- Joins a driven wheel to its belt pulley, through two bearings, on a carriage that runs along an I-rail.
- Distances are from the rail's middle plane, outwards.
- Rail web: its face is at 2.5 mm, and fixed guides keep this side of the carriage from shifting towards it.
- Wheel hub: 7.5 to 27.5, bore 12 H7. It must come off towards the web.
- Two 6001 bearings, bore 12: 32 to 40 and 46 to 54.
- Pulley: 57 to 85, bore 12, with its own set screws.
- Hub and pulley have 4 mm keyways, 7.8 mm from the centre to their tops.
- Loads: 740 N up at the wheel's centre when someone pushes the carriage; up to about 150 N of belt pull at 75; up to 1.9 N m of torque.
- Condensing humidity; 120 a year.

Bending sets the size. The wheel's 740 N acts 18.5 mm from the inner bearing's centre: 13.7 N m, which is 81 MPa in a 12 mm shaft. Stainless 303 yields at roughly three times that, turns well and stands the damp.

The axle is 80 mm long and starts 5 mm from the rail's middle, so it clears the web by 2.5 mm. It is turned from both ends:

- A 16 mm collar between hub and inner bearing gives both a shoulder.
- The bearing journal is 12.01 mm, for a press fit. The hub and pulley seats are 11.98 mm, so those parts slide on and off by hand.
- A circlip groove at the wheel's end holds the hub, and a second one holds the outer bearing. Both are 11.5 mm in diameter.
- Two milled keyways, 4 x 16 mm and 2.5 mm deep, take standard keys for the torque.

A small 60 degree centre in the pulley's end supports the shaft during turning.

The part in build123d (millimetres):

```python
"""Drive axle."""

import math
from build123d import *

WHEEL_W = 20
WHEEL_Y = 7.5
AXLE_D = 12
AXLE_Y = 5
COLLAR_D = 16
DRIVE_END = 85
GROOVE_D, GROOVE_W = 11.5, 1.1  # DIN 471 12 x 1
KEY = 4
KEY_L = 16
KEY_SINK = 2.5
BEARING_W = 8
BEARING_Y = (32, 46)
PULLEY_Y = 57
KEY_Y = (WHEEL_Y + WHEEL_W / 2, PULLEY_Y + 10)
CUT = Mode.SUBTRACT


def turned(*outline):
    """Half the section of a turned piece, from (diameter, z) corners."""
    with BuildSketch(Plane.XZ) as section:
        with BuildLine():
            Polyline(*[(d / 2, z) for d, z in outline], close=True)
        make_face()
    return section.sketch


AXLE_COLLAR = (WHEEL_Y + WHEEL_W - AXLE_Y, BEARING_Y[0] - AXLE_Y)
AXLE_GROOVES = (WHEEL_Y - GROOVE_W - AXLE_Y, BEARING_Y[1] + BEARING_W - AXLE_Y)
HUB_SEAT, JOURNAL, CENTRE_HOLE = AXLE_D - 0.02, AXLE_D + 0.01, 3  # hub and pulley slide on; the bearings' seat is m5
JOURNAL_END = AXLE_GROOVES[1] + GROOVE_W / 2


def axle(end, keys):
    """Measured from the wheel's end."""
    length, (collar0, collar1) = end - AXLE_Y, AXLE_COLLAR
    with BuildPart() as shaft:
        revolve(turned((0, 0), (HUB_SEAT - 0.8, 0), (HUB_SEAT, 0.4), (HUB_SEAT, collar0), (COLLAR_D, collar0), (COLLAR_D, collar1),
                       (JOURNAL, collar1), (JOURNAL, JOURNAL_END), (HUB_SEAT, JOURNAL_END), (HUB_SEAT, length - 0.4), (HUB_SEAT - 0.8, length), (0, length)), Axis.Z)
        for z in AXLE_GROOVES:
            revolve(turned((GROOVE_D, z), (COLLAR_D, z), (COLLAR_D, z + GROOVE_W), (GROOVE_D, z + GROOVE_W)), Axis.Z, mode=CUT)
        with BuildSketch(Plane.YZ.offset(AXLE_D / 2 - KEY_SINK)):
            with Locations(*[(0, y - AXLE_Y) for y in keys]):
                SlotOverall(KEY_L, KEY, rotation=90)
        extrude(amount=KEY, mode=CUT)
    return shaft.part


end = DRIVE_END - AXLE_Y
with BuildPart() as shaft:
    add(axle(DRIVE_END, KEY_Y))
    revolve(turned((0, end), (CENTRE_HOLE, end), (0, end - CENTRE_HOLE * math.cos(math.radians(30)))), Axis.Z, mode=CUT)

result = shaft.part
```
